- Job: outer shell of a prosthetic forearm. It carries the hand's wrist ring and passes its loads to the wearer's limb socket.
- Datum: the front end face, on the wrist's axis. Distances run back from it.
- Wrist ring: 43 mm diameter over the first 16 mm, with a narrower tail to 29 mm; its 50 mm flange rests on the front face.
- Limb socket: enters from the rear, 193 mm back. It bears on bands of 76.7 to 77 mm at 143 to 148, and 78.4 to 78.8 mm at 181 to 193. Its axis lies 3.5 mm toward the back of the hand and 3.5 mm toward the little finger. It has four M3 threads, 186 back, on the diagonals.
- A battery tray 41 mm wide lies inside, from 33 to 107 back.
- Power switch: 12 mm barrel, 63 back, on the side of the hand's back.
- Load: 152 N, 120 mm in front of the datum, forearm level.
- Sweat and rain. 1,000 a year.

The load's moment at the front band is 152 x 263 = 40 N m. A 2 mm wall on an 81 mm section carries that at about 4 MPa, and near the wrist, where the section is 57 mm, at about 5 MPa. PC-ABS is ample, and one shape for every wearer justifies an injection mould.

The shell tapers from 83 mm at the rear to 55 mm in front, so the core leaves toward the rear. The wrist ring needs a closer seat than the outer wall gives. A sleeve 14 mm long stands inside the front end, tied to the wall by four thin ribs that are drafted the same way.

The switch's hole and the four countersunk screw holes lie across the draw. They are drilled after moulding, which keeps slides out of the tool.

The part in FreeCAD (millimetres):

```python
"""Forearm shell.

X runs along the wrist's axis toward the hand, Y toward the thumb, Z out of the palm.
The front end face, the brief's datum, stands at X = -7.
"""

import math
import FreeCAD as App
import Part
from FreeCAD import Vector

COUNTERSUNK_CONE = 6.3  # ISO 7046, M3: the head lies flush in a countersink as wide as its cone
GLUE = 0.05  # bond line
COUPLING_D = 43
COUPLING_TAIL = (37, -23)
FOREARM_ROWS = [(-200, -45, 38, -45, 38), (-150, -44, 37, -44, 37), (-100, -39, 35, -39, 35), (-60, -33, 31, -33, 31), (-30, -28.5, 28.5, -28.5, 28.5), (-7, -27.5, 27.5, -27.5, 27.5)]
FOREARM_WALL = 2
CUP_SCREWS = (45, 135, 225, 315)
CUP_SCREW_X = 7
PORT_AT, PORT_D, PORT_SLOPE = Vector(-70, -1.2, -33.7), 12, 8
ALONG_X = Vector(1, 0, 0)


def section(x, y0, y1, z0, z1, mid):
    """The outline across X: y0 to y1 wide at height mid, z0 to z1 high."""
    y, half = (y0 + y1) / 2, (y1 - y0) / 2
    # poles of a cubic spline along the upper half of a unit circle, in 12 even spans
    step = math.pi / 12
    reach = 3 / (2 + math.cos(step))
    rise = reach * math.sin(step) / 3
    arc = [(reach * math.cos(k * step), reach * math.sin(k * step)) for k in range(1, 12)]
    poles = [(1, 0), (1, rise), *arc, (-1, rise), (-1, 0)]
    edges = []
    for high in (z1 - mid, z0 - mid):
        curve = Part.BSplineCurve()
        curve.buildFromPolesMultsKnots([Vector(x, y + half * u, mid + high * v) for u, v in poles], [4] + [1] * 11 + [4], list(range(13)), False, 3)
        edges.append(curve.toShape())
    return Part.Wire(edges)


def even(rows, steps, count):
    """Rows of numbers at even steps, on curves that pass through the given ones and never overshoot them."""
    rates = [[(v - u) / h for u, v in zip(a, b)] for a, b, h in zip(rows, rows[1:], steps)]
    slopes = [rates[0], *([2 * p * q / (p + q) if p * q > 0 else 0 for p, q in zip(a, b)] for a, b in zip(rates, rates[1:])), rates[-1]]
    for i in range(count):
        s, k = i * sum(steps) / (count - 1), 0
        while k < len(steps) - 1 and s > steps[k]:
            s, k = s - steps[k], k + 1
        t, h = s / steps[k], steps[k]
        yield [(1 + 2 * t) * (1 - t) ** 2 * a + t * (1 - t) ** 2 * h * p + t * t * (3 - 2 * t) * b + t * t * (t - 1) * h * q
               for a, b, p, q in zip(rows[k], rows[k + 1], slopes[k], slopes[k + 1])]


def grown(rows, by):
    return [(x, y0 - by, y1 + by, z0 - by, z1 + by) for x, y0, y1, z0, z1 in rows]


def body(rows, past=0.0):
    """A smooth solid along X through rows (x, y0, y1, z0, z1). past: how far the open ends run on."""
    rows = [(*r, (r[3] + r[4]) / 2) for r in rows]
    rows[0] = (rows[0][0] - past, *rows[0][1:])
    rows[-1] = (rows[-1][0] + past, *rows[-1][1:])
    steps = [math.hypot(b[0] - a[0], max(abs(v - u) for u, v in zip(a[1:5], b[1:5]))) for a, b in zip(rows, rows[1:])]
    return Part.makeLoft([section(*r) for r in even(rows, steps, 20)], True, False, False, 8)


def ring_room():
    """The seat of the coupling ring"""
    tail, front = COUPLING_TAIL[1], FOREARM_ROWS[-1][0]
    return Part.makeCone((COUPLING_D + GLUE) / 2, (COUPLING_D + 0.4) / 2, front + 1 - tail, Vector(tail, 0, 0), ALONG_X)


def forearm_room():
    """The inside, with the sleeve for the coupling ring and its four ribs"""
    front = FOREARM_ROWS[-1][0]
    room = body(grown(FOREARM_ROWS, -FOREARM_WALL), past=0.5)
    sleeve = Part.makeCone((COUPLING_D + 3.6) / 2, (COUPLING_D + 4) / 2, 14 - FOREARM_WALL, Vector(front - 14, 0, 0), ALONG_X)
    flange = Part.makeCylinder(30, FOREARM_WALL + 1, Vector(front - FOREARM_WALL, 0, 0), ALONG_X)
    room = room.cut(sleeve).cut(flange)

    outlines = []
    for x, w in ((front - 13, 0.5), (front - 1, 0.65)):
        corners = [(COUPLING_D / 2, -w), (32, -w), (32, w), (COUPLING_D / 2, w), (COUPLING_D / 2, -w)]
        outlines.append(Part.makePolygon([Vector(x, y, z) for y, z in corners]))
    rib = Part.makeLoft(outlines, True, True)
    for angle in range(0, 360, 90):
        room = room.cut(rib.rotated(Vector(0, 0, 0), ALONG_X, angle))
    return room


def port_hole():
    slope = math.radians(PORT_SLOPE)
    inward = Vector(-math.sin(slope), 0, math.cos(slope))
    return Part.makeCylinder((PORT_D + 4 * GLUE) / 2, 4, PORT_AT - inward, inward)


def cup_screw_hole(angle):
    """A countersunk hole, square to the axis, that starts 0.3 above the forearm's skin."""
    (x0, low0, high0, *_), (x1, low1, high1, *_) = FOREARM_ROWS[:2]
    taper = (high1 - low1 - high0 + low0) / 2
    radius = (high0 - low0) / 2 + CUP_SCREW_X / (x1 - x0) * taper
    outward = Vector(0, math.cos(math.radians(angle)), math.sin(math.radians(angle)))
    middle = (low0 + high0) / 2
    mouth = Vector(x0 + CUP_SCREW_X, middle, middle) + outward * (radius + 0.3)
    d, depth, sink = 3.2, 3, COUNTERSUNK_CONE + 0.6
    sink_depth = (sink - d) / 2
    cone = Part.makeCone(sink / 2, d / 2, sink_depth, mouth, outward * -1)
    shank = Part.makeCylinder(d / 2, depth - sink_depth, mouth - outward * sink_depth, outward * -1)
    return cone.fuse(shank)


forearm = body(FOREARM_ROWS).cut(ring_room())
forearm = forearm.cut(forearm_room())
forearm = forearm.cut(port_hole())
for a in CUP_SCREWS:
    forearm = forearm.cut(cup_screw_hole(a))

result = forearm
Part.show(result)
```
